Design the plate that carries the driven chuck of a welding positioner, 100 a year. Its back is the datum and lies on a 5 thick insulating disc, so no metal may stand out there.

The chuck is 400 across. Its rear has a 340 H7 register, 5 deep, and three M16 threads on a 368 circle at 0°, 120° and 240°, 26 deep.

Behind the disc is a steel faceplate. Twelve M12 screws come through it in insulation, on a 310 circle from 15°, and reach 17 past your datum. Each is tightened to 40 kN. Two insulating pins, 20 across, on a 240 circle at 0° and 180°, carry the torque and reach 22.5 in. A laminate ring, 179.9 outside, does the centring and passes through your piece.

The torque is 1,500 N m, and 3,900 in an emergency stop. The work and its fixture weigh 1,000 kg.

The plate is 400 across, like the chuck, and 25 thick. On its front a register of 339.96 stands 4 high. That is 1 less than the chuck's recess, so the chuck seats on the rim outside it. The 180 bore for the laminate ring is cut in the same set-up, which keeps chuck and spindle in line.

The chuck's three screws come from behind, where nothing may stand out. Their counterbores are 26 across and 10 deep, for low heads. That leaves 11 of the 21 rim under each head.

The twelve M12 threads are cut in the plate itself, as nuts would foul the chuck. Over 17 of engagement S235 holds about 110 kN, against the 40 asked.

Each pin carries 3,900/0.24 = 16 kN in a stop. On 20 × 22.5 of steel that is 36 MPa.

Ground S235 plate is cut by laser and then milled, and the bare surfaces are zinc-plated.

The model, in OpenSCAD:

```openscad
// Head chuck plate.

$fn = 96;
eps = 0.01;

SINK_D = 26;
CHUCK_D = 400;
CHUCK_REGISTER = 340;
CHUCK_PCD = 368;
FRONT_LAND = [180, 3];
CHUCK_PLATE_T = 25;
CHUCK_PLATE_STEP = 4;
HEAD_INSULATOR_PCD = 310;
DRIVE_PIN = [20, 45];  // insulating pins that carry the torque, bonded in the chuck plate with epoxy
DRIVE_PIN_PCD = 240;
CLEAR = 17.5;  // M16
LEAD_IN = 1;
FIT = 0.04;  // off a pilot that slides into an H7 bore

CHUCK_SPIGOT = CHUCK_REGISTER - FIT;  // for the K11-400's register of H7; the last pass is set to suit each chuck
CHUCK_SINK = [SINK_D, 10];  // for low heads, which stay under the insulator

// Circles of diameter d on a bolt circle.
module holes(d, pcd, count, start = 0) {
    for (k = [0 : count - 1])
        rotate(start + 360 * k / count)
            translate([pcd / 2, 0])
                circle(d = d);
}

// The turned plate, with its bore and lead-in.
module chuck_plate() {
    rim = CHUCK_PLATE_T - CHUCK_PLATE_STEP;
    r = CHUCK_SPIGOT / 2;
    bore = FRONT_LAND[0] / 2;
    rotate_extrude($fn = 180)
        polygon([
            [bore + LEAD_IN, 0],
            [CHUCK_D / 2 - LEAD_IN, 0],
            [CHUCK_D / 2, LEAD_IN],
            [CHUCK_D / 2, rim],
            [r, rim],
            [r, CHUCK_PLATE_T - LEAD_IN],
            [r - LEAD_IN, CHUCK_PLATE_T],
            [bore, CHUCK_PLATE_T],
            [bore, LEAD_IN]
        ]);
}

difference() {
    chuck_plate();
    translate([0, 0, -eps])
        linear_extrude(height = CHUCK_SINK[1] + eps)
            holes(CHUCK_SINK[0], CHUCK_PCD, 3);
    translate([0, 0, -1])
        linear_extrude(height = CHUCK_PLATE_T + 2) {
            holes(CLEAR, CHUCK_PCD, 3);
            holes(12, HEAD_INSULATOR_PCD, 12, 15);
            holes(DRIVE_PIN[0], DRIVE_PIN_PCD, 2);
        }
}
```
